We need a support that takes 250 A from a series coil and holds a contactor's fixed contact, which must slide 3 mm either way for setting and yet stay square under 46 N. The datum is the M8 bolt that clamps the contact, 20 mm wide and reaching from 13 mm below the bolt upward, through the support to an arc horn behind; an M5 screw 34 mm below the bolt also goes into the horn. The coil's end, a bar 16 mm wide, is brazed to the support's side, 12 mm from the middle plane and centred 20 mm below the bolt. Two per contactor make 3,000 a year.

Here a short block does three jobs: it conducts, spaces the contact from the horn and guides the contact's sliding. I saw it from 24 × 10 mm copper bar, 70 mm long, mill one groove, drill two holes and tin it after brazing.

The 24 mm width puts its side at the coil's face. The 10 mm thickness gives the braze 10 × 16 = 160 mm², or 1.6 A/mm².

The groove runs the full length, 20.5 mm wide and 1 mm deep, so the contact can slide without turning. The block reaches 28 mm above the bolt, which keeps 41 mm of the contact in the groove; with 0.5 mm of total play it can tilt by only 0.5 / 41, about 0.7°. A single bolt is then enough to hold it.

The holes are plain, 9 mm and 5.5 mm, because both threads are behind the post. The coil's joint lies between them, clear of both.

CAD program (build123d, mm):

```python
"""Post. z points up, with the M8 bolt at z = 122; x runs from the grooved face back to the horn."""

from math import radians, sin, tan
from build123d import *

CONTACT_W = 20
POST_T = 10
POST_W = 24
POST_Z = (80, 150)
POST_SCREW = 88
FIXED_BOLT = 122
POST_GROOVE = 1
POST_GROOVE_W = CONTACT_W + 0.5
LEFT = Rot(0, -90, 0)
HANG = (Align.CENTER, Align.CENTER, Align.MAX)
CUT = Mode.SUBTRACT


def rounded(points, closed):
    """Lines through (x, y) or (x, y, corner radius)."""
    p, edges, last = [Vector(*q[:2]) for q in points], [], None
    for i, q in enumerate(points):
        start = end = p[i]
        if len(q) > 2:
            a, b = (p[i - 1] - p[i]).normalized(), (p[(i + 1) % len(p)] - p[i]).normalized()
            half = radians(a.get_angle(b)) / 2
            start, end = p[i] + a * q[2] / tan(half), p[i] + b * q[2] / tan(half)
        if last is None:
            first = start
        elif (start - last).length > 1e-6:
            edges.append(Edge.make_line(last, start))
        if len(q) > 2:
            edges.append(Edge.make_three_point_arc(start, p[i] + (a + b).normalized() * (q[2] / sin(half) - q[2]), end))
        last = end
    return Wire(edges + [Edge.make_line(last, first)] * closed)


def outline(*points, mode=Mode.ADD):
    """Sketches a polygon, anticlockwise, with its corner radii."""
    add(Face(rounded(points, True)), mode=mode)


def span(x0, x1, y0, y1, r=0, mode=Mode.ADD):
    """Sketches a rectangle by its sides."""
    (x0, x1), (y0, y1) = sorted((x0, x1)), sorted((y0, y1))
    outline(*[(x, y, r) if r else (x, y) for x, y in ((x0, y0), (x1, y0), (x1, y1), (x0, y1))], mode=mode)


def holes(d, depth, places):
    """Holes that go in along -z of each place."""
    with Locations(*places):
        Cylinder(d / 2, depth, align=HANG, mode=CUT)


with BuildPart() as p:
    with BuildSketch(Plane.YZ):
        span(-POST_W / 2, POST_W / 2, *POST_Z)
    extrude(amount=POST_T)
    with BuildSketch(Plane.YZ):  # the groove keeps the fixed contact square
        span(-POST_GROOVE_W / 2, POST_GROOVE_W / 2, *POST_Z)
    extrude(amount=POST_GROOVE, mode=CUT)
    holes(9, POST_T, [Pos(0, 0, FIXED_BOLT) * LEFT])
    holes(5.5, POST_T, [Pos(0, 0, POST_SCREW) * LEFT])

result = p.part
```
